At each corner of a multicopter's landing gear a leg meets a skid. Design that joint.

The skid is a 10 mm round tube that runs straight through, along y; its axis is the datum. The leg is a flat tube, 10 mm in x and 18 mm in y, with 3 mm corners. It comes down upright over the axis and ends 8 mm above it. Its joint is permanent and its wall, 1.5 mm, may not be drilled.

Skids wear on gravel and get bent, so crews must be able to loosen one and slide it out with small hand tools, then set its position again.

In the hardest landing a leg presses down with 440 N, and drag can add 220 N sideways. The part may touch the ground, in mud, frost or rain. Four to an aircraft, 600 a year.

One connection is for good and the other must open, so the part is a bonded socket on top of a slit clamp.

The socket is 20 mm deep, with 0.1 mm a side for adhesive and walls of 1.9 mm. The leg's end stands on its floor: 440 N on about 69 mm² of tube is 6 MPa, well within PA12's strength.

Below, a sleeve 15 mm in diameter and 40 mm long holds the skid in a 10.2 mm bore. It reaches 28 mm to one side of the leg and only 12 to the other. The longer end has a 1.2 mm slit and a lug with a 3.4 mm hole, where an M3 screw closes it on the tube. The slit starts beyond the socket, so clamping doesn't strain the bond.

PA12 stays tough in frost. A blind socket, a crossing bore and a slit would ask for a mould with slides, so the part is sintered from powder, without tools.

The part in FreeCAD (millimetres):

```python
"""Tee. Bonded on the leg, whose sizes are named ARCH; its slit sleeve clamps the skid."""

import FreeCAD as App
import Part
from FreeCAD import Vector

M3_CLEAR = 3.4
SKID_D = 10
ARCH_W = 18
ARCH_T = 10
ARCH_CORNER = 3
TEE_D, TEE_BACK, TEE_FRONT, TEE_H, TEE_FLOOR, TEE_WALL, TEE_PLAY = 15, 12, 28, 28, 8, 1.8, 0.2
LUG_W, LUG_L, LUG_Z, SLIT = 9, 8, 10, 1.2
TEE_SCREW = Vector(LUG_W / 2, TEE_FRONT - LUG_L / 2, LUG_Z)


def rounded_box(width, length, height, radius, z):
    """Box centred on the Z axis, standing on z, with rounded upright edges."""
    box = Part.makeBox(width, length, height, Vector(-width / 2, -length / 2, z))
    upright = [e for e in box.Edges if abs(e.CenterOfMass.z - z - height / 2) < 0.01]
    return box.makeFillet(radius, upright)


sleeve = Part.makeCylinder(TEE_D / 2, TEE_BACK + TEE_FRONT, Vector(0, -TEE_BACK, 0), Vector(0, 1, 0))

socket = rounded_box(
    ARCH_T + 2 * (TEE_PLAY + TEE_WALL),
    ARCH_W + 2 * (TEE_PLAY + TEE_WALL),
    TEE_H,
    ARCH_CORNER + TEE_WALL,
    0,
)
socket = socket.makeChamfer(0.6, [e for e in socket.Edges if e.CenterOfMass.z > TEE_H - 0.01])

lug_top = LUG_Z + LUG_L / 2
lug = Part.makeBox(LUG_W, LUG_L, lug_top, Vector(-LUG_W / 2, TEE_FRONT - LUG_L, 0))
lug = lug.makeFillet(
    3,
    [e for e in lug.Edges if abs(e.CenterOfMass.z - lug_top) < 0.01 and abs(e.CenterOfMass.x) < 0.01],
)

tee = sleeve.multiFuse([socket, lug]).removeSplitter()

pocket = rounded_box(ARCH_T + TEE_PLAY, ARCH_W + TEE_PLAY, TEE_H, ARCH_CORNER, TEE_FLOOR)
bore = Part.makeCylinder(
    (SKID_D + TEE_PLAY) / 2, 2 * TEE_FRONT, Vector(0, -TEE_FRONT, 0), Vector(0, 1, 0)
)
slit_l = 2 * (TEE_FRONT - TEE_BACK - 1)
slit = Part.makeBox(SLIT, slit_l, TEE_H, Vector(-SLIT / 2, TEE_FRONT - slit_l / 2, 0))
screw = Part.makeCylinder(M3_CLEAR / 2, LUG_W, TEE_SCREW, Vector(-1, 0, 0))

for tool in (pocket, bore, slit, screw):
    tee = tee.cut(tool)

result = tee.removeSplitter()
Part.show(result)
```
